- Keeps one propeller of a 132 g toy quadcopter off walls. The aim is to take a bump at 1 m/s without touching the blade.
- Datum: rotor axis, x outboard, z up from the body's seam. Walls meet the craft from up to 45° either side of x. Sizes in mm.
- Propeller: 135 across, tips between z 24 and 27.5; nearer the hub it dips to z 19.7.
- Pod under it: a dome of radius 15.5 at z 0, rising to z 9. A motor cap covers it within 6 of the axis and inboard.
- Fixing point: a hole at x 15.3, 3.35 across at its floor at z −4 and slightly wider upward, in a lug 5.4 across that ends at z 0. Above it the dome's edge has a notch 3.8 wide. A 1.4 × 5 screw comes up through the hole's 0.9 floor. A parent must be able to change the guard.
- Room: no part beyond 90 from the axis.
- As light as possible: lift is short.
- 400,000 a year.

A guard that is hit often should bend and come back, so I mould it in PP. It covers just the outer quarter circle and a little more, since walls reach no further and lift is short.

The rim has an outer radius of 77.5, is 2.3 wide and 3 high, and lies level with the tips, 7.7 outside them. Three spokes, 1.5 wide at the rim, run low under the blades and turn up beyond the tips. They are deepest toward the root, where the bending is greatest.

A stud fills the hole and takes the screw. One screw alone would let the guard rock, so a foot 1.1 thick spreads over 160° of the dome.

The bump sets the spokes' depth. At 1 m/s the craft brings ½ × 0.132 × 1² = 66 mJ. The spokes have about 5 to give before they touch the blade. Spokes 4.7 deep at radius 40 would get there at an estimated 6 to 7 N mid-rim, which takes up only 16 mJ. So mine are 8 deep there, 1.7 times as much, for about 1.1 g more a guard. On four guards that is 4 g, which raises the bump to 68 mJ, and to take that up in 5 mm the force must reach 2 × 68 / 5 = 27 N. Stiffness goes with the cube of the depth, so by the same estimate these spokes give 6 × 1.7³ = 29 N or more, and take up ½ × 29 × 5 = 72 mJ. That meets the aim mid-rim, with little to spare. Their upturned ends thicken outward only, to keep the 5 clear, and no further than the rim's inner edge, since little bending is left there. Between two spokes the rim itself bends too, which this sum leaves out, so the first mouldings must be bumped there as well as mid-rim.

The model, in build123d:

```python
"""Guard."""

import functools
import math
from bisect import bisect
from itertools import accumulate
from build123d import *

ROTOR_PITCH = 145
ARM = ROTOR_PITCH / math.sqrt(2)
DRAFT = 0.6
WAIST, POD_R = 33, 15.5
OUTLINE = [(33, 16.4), (42, 12.8), (52, 10.2), (61, 8.7), (69, 8.2), (77, 9.4), (85, 12.4), (93, 14.8)]  # along the arm, half width
BACK = [(0, 19.5, 2), (20, 18.4, 2), (40, 15.3, 2.1), (58, 11.5, 2.2), (74, 9.3, 2.3), (88, 9, 2.3), (ARM, 9, 2.3)]  # radius, height, fullness
RIM_LEAN = 0.05
PILOT_D = 1.1
PILOT_L = 4.8
GUARD_R, GUARD_RIM, GUARD_Z = 77.5, (2.3, 3), 23.5
SPOKE_W, SPOKE_OFFSET, SPOKE_ANGLE, GUARD_DRAFT = 1.5, 6.2, 45.5, 1
SPOKE_LINE = [(18.5, 0), (40, 3.3), (60, 7), (70.5, 11.8), (74.7, 18.5), (75, GUARD_Z)]  # its underside: radius, height; the last stretch is straight
SPOKE_BACK = [(13, 8), (40, 11.3), (58, 13.2), (67.8, 16.2), (73.8, GUARD_Z + GUARD_RIM[1])]  # deep enough for a bump at 1 m/s, and 5.5 clear of the blade's tip
FOOT_R, FOOT_ANGLE, FOOT_T = 9, 80, 1.1  # the guard's foot, which lies on the pod
LUG_X = 15.3
STUD_D = 3.2
STUD_Z = -4
STUD_TOP = 3.6


def blend(rows, x):
    """The other columns of a table at x, on smooth curves that never overshoot it and end level."""
    x = min(x, rows[-1][0])
    k = min(bisect([r[0] for r in rows], x), len(rows) - 1)

    def slope(i, c):
        if i in (0, len(rows) - 1):
            return 0
        p, q = ((rows[j + 1][c] - rows[j][c]) / (rows[j + 1][0] - rows[j][0]) for j in (i - 1, i))
        return 2 * p * q / (p + q) if p * q > 0 else 0

    a, b = rows[k - 1], rows[k]
    h = b[0] - a[0]
    t = (x - a[0]) / h
    return [(1 + 2 * t) * (1 - t) ** 2 * a[c] + t * (1 - t) ** 2 * h * slope(k - 1, c) + t * t * (3 - 2 * t) * b[c] + t * t * (t - 1) * h * slope(k, c)
            for c in range(1, len(a))]


def post(d, z0, z1, draft=DRAFT):
    """A round post or hole, d across at z0, that narrows toward z1 by its draft."""
    plane, high = Plane((0, 0, z0), x_dir=(1, 0, 0), z_dir=(0, 0, z1 - z0)), abs(z1 - z0)
    return Solid.make_cone(d / 2, d / 2 - high * math.tan(math.radians(draft)), high, plane) if draft else Solid.make_cylinder(d / 2, high, plane)


def prism(sketch, z0, z1, draft=0):
    """A sketch drawn from z0 to z1, narrowing by its draft."""
    with BuildPart() as part:
        extrude(sketch, amount=abs(z1 - z0), dir=(0, 0, 1), taper=draft)
    return Plane((0, 0, z0), x_dir=(1, 0, 0), z_dir=(0, 0, z1 - z0)) * part.part


RIM = [(0, WAIST ** 2 / 2), (WAIST, WAIST ** 2 / 2),
       *((math.hypot(a, b), a * b) for a, b in [*OUTLINE, (ARM, POD_R), (2 * ARM - OUTLINE[-1][0], OUTLINE[-1][1])])]


def height(rows, a, b):
    """How far the skin stands from the seam, a along an arm and b across it."""
    r = math.hypot(a, b)
    high, n = blend(rows, r)
    lean = RIM_LEAN ** (n / (n - 1))
    rise = lambda t: max(1 - t ** n + lean, 0) ** (1 / n) - lean ** (1 / n)
    return high * rise(abs(a * b) / blend(RIM, r)[0]) / rise(0)


def half_width(a):
    low, high = 0, a
    while high - low > 1e-9:
        b = (low + high) / 2
        low, high = (b, high) if a * b < blend(RIM, math.hypot(a, b))[0] else (low, b)
    return low


def section(rows, side, u, wall, steps=30):
    """Points of the skin from an arm's spine down to its rim, wall deep; u runs from the waist (0) to the rotor (1)."""
    corner = WAIST / math.sqrt(2)
    a = corner + (ARM - corner) * u
    b, spine = half_width(a), a - corner * (1 - u) ** 3
    on_skin = lambda f: Vector(spine + (a - spine) * f, b * f, height(rows, spine + (a - spine) * f, b * f))
    shares = [math.sin(k * math.pi / 400) for k in range(201)]
    fine = [on_skin(f) for f in shares]
    run = [0, *accumulate((q - p).length for p, q in zip(fine, fine[1:]))]
    points, e = [], 1e-5
    for k in range(steps + 1):
        i = min(bisect(run, run[-1] * k / steps), 200)
        p = on_skin(shares[i - 1] + (shares[i] - shares[i - 1]) * (run[-1] * k / steps - run[i - 1]) / (run[i] - run[i - 1]))
        normal = Vector((height(rows, p.X - e, p.Y) - height(rows, p.X + e, p.Y)) * (u < 1), height(rows, p.X, p.Y - e) - height(rows, p.X, p.Y + e), 2 * e)
        p -= normal.normalized() * wall
        points.append(Vector(p.X, p.Y, p.Z * side * (k < steps)))
    return points


def dome(more):
    """The pod's top as (radius, height), more outside it, from its middle to its rim."""
    return [(p.Y, p.Z) for p in section(BACK, 1, 1, -more, 12)]


def guard_plan(more=0):
    """Rim and spokes from above, in a pod's frame."""
    with BuildSketch() as plan:
        for outer in (1, 0):
            with BuildSketch(mode=Mode.ADD if outer else Mode.SUBTRACT) as fan:
                Circle(GUARD_R + more if outer else GUARD_R - GUARD_RIM[0] - more)
                offset = SPOKE_OFFSET + (SPOKE_W / 2 + more) * (1 if outer else -1)
                for side in (1, -1):
                    with Locations(Rot(0, 0, side * SPOKE_ANGLE) * Pos(0, side * (offset + GUARD_R))):
                        Rectangle(4 * GUARD_R, 2 * GUARD_R, mode=Mode.SUBTRACT)
                if not outer:
                    Rectangle(4 * GUARD_R, SPOKE_W + 2 * more, mode=Mode.SUBTRACT)
                fillet([v for v in fan.vertices() if v.X > POD_R], 4.5 + more if outer else 2.2 - more)
    return plan.sketch


@functools.cache
def make_guard():
    top, rise = GUARD_Z + GUARD_RIM[1], math.tan(math.radians(GUARD_DRAFT))
    with BuildPart() as ring:
        with BuildSketch(Plane.XZ.rotated((0, 0, -90))):
            with BuildLine():
                under, back = Spline(SPOKE_LINE[:-1]), Spline(SPOKE_BACK)
                Polyline(back @ 0, (SPOKE_BACK[0][0], 0), under @ 0)
                Polyline(under @ 1, SPOKE_LINE[-1], (GUARD_R + 1, GUARD_Z), (GUARD_R + 1, top), back @ 1)
            make_face()
        revolve(axis=Axis.Z, revolution_arc=180)
        add(prism(guard_plan(top * rise), -1, top + 1, GUARD_DRAFT), mode=Mode.INTERSECT)
    with BuildPart() as pod:
        with BuildSketch(Plane.XZ):
            with BuildLine():
                line = Spline(dome(0.1))
                Polyline(line @ 1, (0, 0), line @ 0)
            make_face()
        revolve(axis=Axis.Z)
    with BuildPart() as foot:
        with BuildSketch(Plane.XZ.rotated((0, 0, -FOOT_ANGLE))):
            with BuildLine():
                line = Spline(dome(0.1 + FOOT_T))
                Polyline(line @ 1, (0, 0), line @ 0)
            make_face()
            Rectangle(2 * FOOT_R, 2 * GUARD_Z, mode=Mode.SUBTRACT)
        revolve(axis=Axis.Z, revolution_arc=2 * FOOT_ANGLE)
    with BuildPart() as guard:
        add([ring.part, foot.part])
        add(pod.part, mode=Mode.SUBTRACT)
        with Locations((LUG_X, 0)):  # stud for the screw
            add([post(STUD_D, STUD_Z, STUD_TOP, -GUARD_DRAFT), post(STUD_D + 2 * (STUD_TOP - STUD_Z) * rise, STUD_TOP, STUD_TOP + 1, 45)])
            add(post(PILOT_D, STUD_Z, STUD_Z + PILOT_L + 1, 0), mode=Mode.SUBTRACT)
    return guard.part


result = make_guard()
```
